The forearm of a welding robot carries a tilting wrist and its two motors, each 60 mm square and up to 118 mm long, which drive it through 9 mm belts running 92 mm left and 88 mm right of the middle. From the wrist centre, the roll shaft's 85 mm end face is 517 mm behind (eight M8 threads and a 5 mm dowel at 35 mm radius); on the crosswise tilt axis sit a 90 mm reducer on the left, held by twelve M3 screws on an 82 mm circle, and a 90 mm bearing, 10 mm wide, on the right, and the wrist's ears reach 45 mm left and 60 mm right. Each motor hangs on a 6 mm plate with four M4 screws on 78 × 32 mm, and the two motor cables, 7 mm thick, come through 9 × 22 mm slots in the shaft's face, 33.5 mm left and right of its axis. A 22 mm torch cable runs along the middle, 20 kg acts up to 223 mm beyond the wrist centre, the shaft's torque peaks at 205 N m, spatter is constant, and 300 are needed a year.

Every kilogram here loads the joints behind it, and the part is a fork with closed rooms, so it is sand-cast in A356.

Two prongs hold the wrist from both sides and leave the middle open for the cable. Their inner faces stay as cast, 64 mm from the middle. Only the bosses round the tilt axis are milled, 2 mm clear of the wrist's ears.

The motors lie crosswise in a hump, 340 and 411 mm behind the tilt axis, out of the cable's way. Behind each belt is a pocket with 7 mm walls, open to the outside. The belts reach 96.5 mm left and 92.5 mm right, past the pockets' rims at 90 mm, so each bolted cover is domed, 22 mm deep, to clear its belt and keep spatter out.

The root is a 12 mm wall with a shallow 85 mm recess that centres the shaft. Eight M8 screws at 20 kN grip 8 × 20,000 × 0.15 × 0.035 = 840 N m, four times the peak. A slot takes the dowel.

The 5 mm gauge hole in the left prong's tip, which sets the tilt's zero, lies 69 mm from the middle and so leaves 69 − 2.5 − 64 = 2.5 mm to the cast inner face. At 67 mm it would leave only 0.5 mm and might break through. It ends 55 mm in front of the tilt axis, 3 mm short of the belt pocket, which reaches 52 mm; an end at 53 mm would come within 1 mm of it. The gauge's designer is asked to set its pin 2 mm further out, at 69 mm, and to make it 2 mm shorter.

CAD program (FreeCAD, mm):

```python
"""Forearm. The origin is the wrist centre; X points forward, Y left and Z up.

J3 is the elbow's axis, J4 the roll shaft's, J5 the tilt axis and J6 the tool's own turn.
"""

import math
import FreeCAD as App
import Part
from FreeCAD import Vector

WAYS = {"X": Vector(1, 0, 0), "Y": Vector(0, 1, 0), "Z": Vector(0, 0, 1)}
PITCH = {3: 0.5, 4: 0.7, 5: 0.8, 6: 1, 8: 1.25, 10: 1.5, 12: 1.75, 16: 2, 20: 2.5}  # ISO 261 coarse threads
CLEAR = {3: 3.4, 4: 4.5, 5: 5.5, 6: 6.6, 8: 9, 10: 11, 12: 13.5}  # ISO 273 clearance holes
LEAD_IN = 0.5
FIT = 0.03  # comes off a spigot or shaft that slides into its seat
PRESS = 0.02  # comes off a seat that a bearing is pressed into; half as much under 30 mm
SLOT_PLAY = 0.5  # a dowel may lie so far either way along its slot


def way(axis):
    """The direction of "+X", "-Y" and so on."""
    return WAYS[axis[-1]] * (-1 if axis[0] == "-" else 1)


def point(axis, level, spot=(0, 0)):
    """A spot on the plane across an axis: (y, z) across X, (x, z) across Y, (x, y) across Z."""
    u, v = spot
    return Vector(*{"X": (level, u, v), "Y": (u, level, v), "Z": (u, v, level)}[axis[-1]])


def at(axis, level, spot=(0, 0)):
    """The place of a round part whose own z points along the axis."""
    return App.Placement(point(axis, level, spot), App.Rotation(Vector(0, 0, 1), way(axis)))


def polar(r, angle, centre=(0, 0)):
    return centre[0] + r * math.cos(math.radians(angle)), centre[1] + r * math.sin(math.radians(angle))


def circle_of(pcd, count, first=0, centre=(0, 0)):
    return [polar(pcd / 2, first + 360 * k / count, centre) for k in range(count)]


def grid(us, vs):
    return [(u, v) for u in us for v in vs]


class Holes:
    """Equal holes in a face that looks along axis. kind: drilled, tapped or reamed."""

    def __init__(self, axis, level, spots, d, depth, kind="drilled", through=False):
        self.axis, self.level, self.spots = axis, level, spots
        self.d, self.depth, self.kind, self.through = d, depth, kind, through

    def section(self):
        r, end = self.d / 2, self.depth + self.through
        section = [(0, 0), (r, 0), (r, -end)]
        if self.kind == "tapped" and not self.through:
            core = round(self.d - PITCH[self.d] + 0.01, 1)
            end = self.depth + 3 * PITCH[self.d]
            section += [(core / 2, -self.depth), (core / 2, -end)]
        return [*section, (0, -end)]


class Seat:
    """A stepped bore in a face that looks along axis: (diameter, depth) from the mouth inward, with a lead-in at each step."""

    def __init__(self, axis, level, spot, steps):
        self.axis, self.level, self.spots, self.steps = axis, level, [spot], steps

    def section(self):
        section, top = [(0, 0)], 0
        for d, depth in self.steps:
            section += [(d / 2 + LEAD_IN, -top), (d / 2, -top - LEAD_IN), (d / 2, -depth)]
            top = depth
        return [*section, (0, -top)]


class Facing:
    """A milled face that looks along axis: its outline as circles (one, if it is round), and the height that is cleared over it."""

    def __init__(self, axis, level, shape, height=4):
        self.axis, self.level, self.shape, self.height = axis, level, shape, height


def tapped(axis, level, spots, size, depth, through=False):
    return Holes(axis, level, spots, size, depth, "tapped", through)


def cleared(axis, level, spots, size, depth):
    """Through holes for screws of that size."""
    return Holes(axis, level, spots, CLEAR[size], depth, through=True)


def reamed(axis, level, spots, d, depth, through=False):
    return Holes(axis, level, spots, d, depth, "reamed", through)


def slotted(axis, level, spot, d, depth):
    """A slot for a dowel. It points at the pilot that centres the piece, and so clocks it whatever their distance is."""
    along = Vector(spot[0], spot[1], 0).normalize()
    return Facing(axis, level - sum(way(axis)) * depth,
                  [(spot[0] + run * along.x, spot[1] + run * along.y, (d + FIT) / 2) for run in (-SLOT_PLAY, SLOT_PLAY)], depth)


def rounded(corners):
    """A polygon (x, y, radius), anticlockwise, as the circles (x, y, r) that its outline wraps; r is negative in a hollow."""
    circles = []
    for a, b, c in zip(corners[-1:] + corners[:-1], corners, corners[1:] + corners[:1]):
        corner = Vector(b[0], b[1], 0)
        back = (Vector(a[0], a[1], 0) - corner).normalize()
        on = (Vector(c[0], c[1], 0) - corner).normalize()
        centre = corner + (back + on).normalize() * (b[2] / math.sin(back.getAngle(on) / 2))
        circles.append((centre.x, centre.y, math.copysign(b[2], on.cross(back).z)))
    return circles


def oblong(u0, u1, v0, v1, r):
    return rounded([(u0, v0, r), (u1, v0, r), (u1, v1, r), (u0, v1, r)])


def grown(circles, by):
    return [(x, y, r + by) for x, y, r in circles]


def shifted(circles, spot):
    return [(x + spot[0], y + spot[1], r) for x, y, r in circles]


def outline(circles, axis, level):
    """The wire of straights and arcs that wrap these circles anticlockwise, on the plane across an axis."""
    if len(circles) == 1:
        x, y, r = circles[0]
        return Part.Wire([Part.Circle(point(axis, level, (x, y)), WAYS[axis[-1]], r).toShape()])
    following = circles[1:] + circles[:1]
    angles = [math.degrees(math.atan2(y1 - y0, x1 - x0) - math.acos((r0 - r1) / math.hypot(x1 - x0, y1 - y0)))
              for (x0, y0, r0), (x1, y1, r1) in zip(circles, following)]
    edges = []
    for (x0, y0, r0), (x1, y1, r1), angle, turned in zip(circles, following, angles, angles[1:] + angles[:1]):
        a = point(axis, level, polar(r0, angle, (x0, y0)))
        b = point(axis, level, polar(r1, angle, (x1, y1)))
        c = point(axis, level, polar(r1, turned, (x1, y1)))
        edges.append(Part.LineSegment(a, b).toShape())
        if (c - b).Length > 1e-6:
            sweep = (turned - angle) % 360 - (360 if r1 < 0 else 0)
            middle = point(axis, level, polar(r1, angle + sweep / 2, (x1, y1)))
            edges.append(Part.Arc(b, middle, c).toShape())
    return Part.Wire(edges)


def pad(circles, axis, start, end):
    """Extrudes an outline along an axis from start to end."""
    return Part.Face(outline(circles, axis, start)).extrude(WAYS[axis] * (end - start))


def drafted(circles, axis, levels):
    """Lofts an outline through levels (level, inset)."""
    return Part.makeLoft([outline(grown(circles, -inset), axis, level) for level, inset in levels], True, True)


def lathe_solid(section):
    """The solid of a section (radius, z) about z."""
    points = [Vector(r, 0, z) for r, z in section]
    return Part.Face(Part.makePolygon(points + points[:1])).revolve(Vector(0, 0, 0), Vector(0, 0, 1), 360)


def mill(part, *facings):
    """Cuts faces on a part."""
    return part.cut([Part.Face(outline(face.shape, face.axis, face.level)).extrude(way(face.axis) * face.height) for face in facings])


def machine(part, *features):
    """Cuts holes and seats into a part."""
    return part.cut([lathe_solid(feature.section()).transformed(at(feature.axis, feature.level, spot).toMatrix())
                     for feature in features for spot in feature.spots])


FOREARM_LENGTH = 795  # J3 to the wrist centre, along J4
GAUGE = 5

BARREL_NOSE = 272
PLATE_SLOTS = grid((-39, 39), (-16, 16))  # of a motor plate, about its motor
MOTOR_PLATE = rounded([(-37, -30.5, 4), (37, -30.5, 4), (47, -22, 4), (47, 22, 4), (37, 30.5, 4), (-37, 30.5, 4), (-47, 22, 4), (-47, -22, 4)])
ROOT_X = BARREL_NOSE + 3 - FOREARM_LENGTH
BEAM = [(0, 0, 59), (-360, -190, 318), (-438, 68, 56), (-468, 12, 26), (-428, 16, 30), (-295, -135, -150)]  # side view of a prong and its cover
BEAM_Y, BEAM_WALL = 90, 7
FORK_Y, FORK_ROOT_Y, POCKET_Y = 64, 48, 70  # inner faces of the prongs, 4 clear of the wrist as cast; floor of a belt pocket
CHIN = [(ROOT_X - 2, 66, -66, 66, 65), (-500, 68, -66, 68, 66), (-470, 75, -61, 74, 66), (-430, 80, -42, 76, 56), (-390, 82, -12, 78, 42), (-345, 82, 22, 80, 27)]  # x, half width, bottom, top, corner
ROOT_WALL_X, MOTOR_FLOOR_Z, HUMP_FRONT = -505, 42, -286
BEAM_COVER_SPOTS = [(53.5, -4.5), (-45, -43), (-158.5, -11.5), (-297, 20.5), (-412, -5), (-488.5, 25), (-480, 96), (-379, 122), (-243.5, 105), (-131.5, 82), (-27.5, 60.5)]
J5_MOTOR_AT, J6_MOTOR_AT = (-340, 82), (-411, 82)
J5_PLATE_Y, J6_PLATE_Y = 70, -64
J5_SHOULDER = 62
BOSS_FACES = [Facing("-Y", 47, [(0, 0, 54)], 6), Facing("+Y", -62, [(0, 0, 54)], 6)]  # of the J5 bosses, each 2 clear of the wrist's ear
BOSS_D, BOSS_STOCK, BOSS_BEVEL = 104, 2, 1  # the bevel is cast, as no chamfer mill reaches into the fork
ROOT_R = 35
ROOT_SPOTS = [polar(ROOT_R, side + 36 * k) for side in (0, 180) for k in (1, 2, 3, 4)]
CABLE_SLOT = [(0, -6.5, 4.5), (0, 6.5, 4.5)]  # a wrist cable's oval plug passes it
CABLE_SLOT_SPOTS = [(33.5, 0), (-33.5, 0)]
ROOT_DOWEL, ROOT_DOWEL_AT = (5, 16), (0, ROOT_R)
SERVICE_WINDOW = oblong(-472, -398, 52, 106, 16)  # a hand reaches the motors' leads through it, under the left cover
LEAD_NOTCH = oblong(-43, -20, -6, 6, 5)  # beside a motor, for its lead
RIGHT_FACE, LEFT_FACE = Facing("-Y", -BEAM_Y, grown(BEAM, 3)), Facing("+Y", BEAM_Y, grown(BEAM, 3))
ROOT_FACE = Facing("-X", ROOT_X, [(0, 0, 70)])
J5_PLATE_FACE, J6_PLATE_FACE = (Facing(axis, y, [(x + u + math.copysign(1, u), z + v, r + 1.5) for u, v, r in MOTOR_PLATE], BEAM_Y - abs(y) + 1)  # a motor plate slides in it
                                for axis, y, (x, z) in (("+Y", J5_PLATE_Y, J5_MOTOR_AT), ("-Y", J6_PLATE_Y, J6_MOTOR_AT)))
ROOT_SEAT = Seat("-X", ROOT_X, (0, 0), [(85, 3), (54, 20)])
ROOT_HOLES = cleared("-X", ROOT_X + 3, ROOT_SPOTS, 8, ROOT_WALL_X - ROOT_X - 3)
ROOT_SCREW_FACE = Facing("+X", ROOT_WALL_X, [(0, 0, ROOT_R + 10)], 12)  # the washers bear on it
ROOT_SLOTS = [Facing("-X", ROOT_WALL_X + 1, shifted(CABLE_SLOT, spot), ROOT_HOLES.depth + 1) for spot in CABLE_SLOT_SPOTS]
ROOT_DOWEL_SLOT = slotted("-X", ROOT_HOLES.level, ROOT_DOWEL_AT, ROOT_DOWEL[0], 9)  # the dowel is pressed into the J4 shaft
J5_CASE_SPOTS = circle_of(82, 12, 15)
J5_CASE_SEAT = Seat("+Y", 70, (0, 0), [(90, 70 - J5_SHOULDER), (72, 71 - BOSS_FACES[0].level)])
J5_CASE_HOLES = tapped("+Y", J5_SHOULDER, J5_CASE_SPOTS, 3, 8)
TRUNNION_SEAT = Seat("-Y", -76, (0, 0), [(90 - PRESS, 10.6), (83, 15)])  # the bearing finds its place: the reducer locates the wrist
BEAM_COVER_HOLES = [tapped(axis, y, BEAM_COVER_SPOTS, 4, 9) for axis, y in (("-Y", -BEAM_Y), ("+Y", BEAM_Y))]
J5_PLATE_HOLES = tapped("+Y", J5_PLATE_Y, [(J5_MOTOR_AT[0] + u, J5_MOTOR_AT[1] + v) for u, v in PLATE_SLOTS], 4, 9, True)
J6_PLATE_HOLES = tapped("-Y", J6_PLATE_Y, [(J6_MOTOR_AT[0] + u, J6_MOTOR_AT[1] + v) for u, v in PLATE_SLOTS], 4, 9, True)
WRIST_BLOCK_HOLES = tapped("+Y", POCKET_Y, [(-468, 14), (-412, 14)], 5, 9)
GUARD_HOLES = tapped("-Z", 0, grid((-262,), (-75, 75)), 5, 8)  # in a boss under each prong, for a cable guard
FLOOR_HOLES = Holes("-Z", MOTOR_FLOOR_Z, [(-459, 16), (-459, -16)], 22, 6, through=True)  # a wrist cable's plug passes each, and a slit grommet closes it
FOREARM_GAUGES = [reamed("+Z", 67, [(ROOT_X + 8, 0)], GAUGE, 11), reamed("+X", 60, [(69, 0)], GAUGE, 5)]  # the second stays 2.5 off the prong's cast inner face and 3 off the belt pocket


def cored(seat, stock):
    """The cast hole of a seat, which leaves so much stock on its walls, and 2 on its floors."""
    section, top = [(0, 8)], -8
    for k, (d, depth) in enumerate(seat.steps):
        floor = depth - 2 if k < len(seat.steps) - 1 else depth + 6
        section += [(d / 2 - stock, -top), (d / 2 - stock, -floor)]
        top = floor
    return lathe_solid([*section, (0, -top)]).transformed(at(seat.axis, seat.level, seat.spots[0]).toMatrix())


def forearm_body():
    """The forearm's outside, which draws to both sides from its middle."""
    body = drafted(BEAM, "Y", [(-BEAM_Y - 2, 0), (0, -1.6), (BEAM_Y + 2, 0)])
    chin = Part.makeLoft([outline(oblong(-half, half, low, high, r), "X", x) for x, half, low, high, r in CHIN], True, False, False, 8)
    body = body.fuse(chin)
    for x, y in GUARD_HOLES.spots:
        body = body.fuse(drafted([(x, GUARD_HOLES.level + 10, 10)], "Y",
                                 [(math.copysign(level, y), inset) for level, inset in ((FORK_Y - 4, -0.5), (BEAM_Y - 8, 0.2), (BEAM_Y - 4, 4))]))
    return body.removeSplitter()


def motor_room():
    """The room of the J5 and J6 motors, which opens only into the belt pockets"""
    side = oblong(-482, HUMP_FRONT - 8, MOTOR_FLOOR_Z + FLOOR_HOLES.depth, 124, 10)
    start, end = J6_PLATE_Y + 9, J5_PLATE_Y - 9
    return pad(side, "Y", start, end).common(pad(grown(BEAM, -5), "Y", start, end))


def fork_room():
    """The fork, open under the hump as far as the root."""
    fork = [(ROOT_WALL_X + 6, -FORK_ROOT_Y, 44), (-350, -FORK_ROOT_Y, 150), (-260, -FORK_Y, 150), (90, -FORK_Y, 0)]
    room = pad(rounded(fork + [(x, -y, r) for x, y, r in fork[::-1]]), "Z", -90, MOTOR_FLOOR_Z)
    start, end = ROOT_WALL_X + BOSS_STOCK, -440
    root = pad([(0, 0, 43)], "X", start, end).common(pad(oblong(-50, 50, -50, MOTOR_FLOOR_Z, 0), "X", start, end))
    room = room.fuse(root)
    room = room.fuse(pad(oblong(HUMP_FRONT, 80, -FORK_Y + 0.5, FORK_Y - 0.5, 30), "Z", 0, 140)).removeSplitter()
    for face in BOSS_FACES:
        levels = ((abs(face.level) - BOSS_STOCK, BOSS_STOCK + BOSS_BEVEL), (abs(face.level) + BOSS_BEVEL, 0), (FORK_Y + 1, 0))
        room = room.cut(drafted([(0, 0, BOSS_D / 2)], "Y", [(math.copysign(y, face.level), inset) for y, inset in levels]))
    return room


def forearm_casting():
    """Root, motor hump and two arched prongs with a belt pocket in each."""
    side = BEAM_Y + 2
    casting = forearm_body().cut(fork_room())
    hump = oblong(-505, HUMP_FRONT + 2, MOTOR_FLOOR_Z - 2, 140, 0)
    for sign, plate_y, tip_y in ((-1, J6_PLATE_Y, TRUNNION_SEAT.level), (1, J5_PLATE_Y, J5_CASE_SEAT.level)):
        pocket = pad(grown(BEAM, -BEAM_WALL), "Y", sign * POCKET_Y, sign * (side + 2))
        pocket = pocket.cut([pad([(x, z, 5.3)], "Y", sign * POCKET_Y, sign * (side + 2)) for x, z in BEAM_COVER_SPOTS])
        pocket = pocket.cut(pad([(0, 0, 54)], "Y", sign * FORK_Y, tip_y))
        pocket = pocket.cut(pad(hump, "Y", 0, sign * max(abs(plate_y) + 2, POCKET_Y)))
        casting = casting.cut(pocket.removeSplitter())
    casting = casting.cut(motor_room())
    for spot, y in ((J5_MOTOR_AT, side), (J6_MOTOR_AT, -side)):
        for opening in (oblong(-33, 33, -32, 32, 5), LEAD_NOTCH):
            casting = casting.cut(pad(shifted(opening, spot), "Y", 0, y))
    casting = casting.cut(pad(SERVICE_WINDOW, "Y", 0, side))
    for seat in (ROOT_SEAT, J5_CASE_SEAT, TRUNNION_SEAT):
        casting = casting.cut(cored(seat, 3))
    return casting.removeSplitter()


forearm = forearm_casting()
forearm = mill(forearm, RIGHT_FACE, LEFT_FACE, ROOT_FACE, ROOT_SCREW_FACE, J5_PLATE_FACE, J6_PLATE_FACE, *BOSS_FACES, *ROOT_SLOTS, ROOT_DOWEL_SLOT)
forearm = machine(forearm, ROOT_SEAT, J5_CASE_SEAT, TRUNNION_SEAT, ROOT_HOLES, J5_CASE_HOLES, *BEAM_COVER_HOLES, J5_PLATE_HOLES, J6_PLATE_HOLES, WRIST_BLOCK_HOLES, GUARD_HOLES,
                  FLOOR_HOLES, *FOREARM_GAUGES)

result = forearm.removeSplitter()
Part.show(result)
```
